Four rollers with upright axes keep a machine between the vertical legs of its steel track, 1600 rollers a year. Each turns on one 608 ball bearing (8 x 22 x 7 mm), whose lower face is 7 mm above the track's running face. Under the bearing is a pin head, 12 mm across and 3 mm high; above it a spacer, 12 mm across, leads up to a bracket 22 mm above the running face. The pin's centre is 21.5 mm from the track's leg, and the roller should normally clear that leg by 1 to 2 mm. A shove on the machine can press one roller on the leg with 400 N, and it then rolls at up to 7 m/min. It must never touch the running face.

The clearance settles the diameter: 40 mm leaves 1.5 mm to the leg. Steel suits the hard contact with a steel leg and holds a bearing and a ring groove without creeping. Tread, bearing seat and groove are turned from bar in one chucking, so they run true to each other.

The roller is 14 mm high and stands 4 mm above the running face, 4 mm under the bracket. Its middle is within 0.5 mm of the bearing's, so the 400 N hardly tips the single bearing.

The bearing goes in from below, into a 21.99 mm seat with a light press. It stops against a lip with an 18 mm bore, which clears the spacer by 3 mm all round. The lip rests on the bearing's outer ring, so the roller cannot drop on the running face. A groove 23 mm across and 1.1 mm wide takes a circlip beneath the bearing, which keeps the roller from working up to the bracket. Both tread edges have a 2 mm radius, so they do not dig into the leg if the roller leans.

The model, in OpenSCAD:

```openscad
// Guide roller. Its underside is at z = 0, 4 mm above the track's running face.

$fn = 96;

BALL_D = 22;
BALL_W = 7;
BALL_GRIP = 0.01;
PIN_HEAD_H = 3;
LIP_BORE = 18;
GUIDE_D = 40;
GUIDE_H = 14;
GUIDE_ROUND = 2;
// groove for a DIN 472 ring 22 x 1
CIRCLIP_D = 23;
CIRCLIP_W = 1.1;
CIRCLIP_Z = 1.8;

r = GUIDE_D / 2;
seat = (BALL_D - BALL_GRIP) / 2;
lip = LIP_BORE / 2;
c = 0.5;
floor_z = PIN_HEAD_H + BALL_W;
eps = 0.01;

// Half section of the solid roller, its rim rounded.
module rim() {
    hull() {
        square([lip, GUIDE_H]);
        for (z = [GUIDE_ROUND, GUIDE_H - GUIDE_ROUND])
            translate([r - GUIDE_ROUND, z]) circle(GUIDE_ROUND);
    }
}

// Half section of the bearing seat, with its lead-in chamfer and the lip above.
module bore() {
    polygon([
        [-eps, -eps],
        [seat + c + eps, -eps],
        [seat, c],
        [seat, floor_z],
        [lip, floor_z],
        [lip, GUIDE_H + eps],
        [-eps, GUIDE_H + eps]
    ]);
}

rotate_extrude()
    difference() {
        rim();
        bore();
        translate([0, CIRCLIP_Z]) square([CIRCLIP_D / 2, CIRCLIP_W]);
    }
```
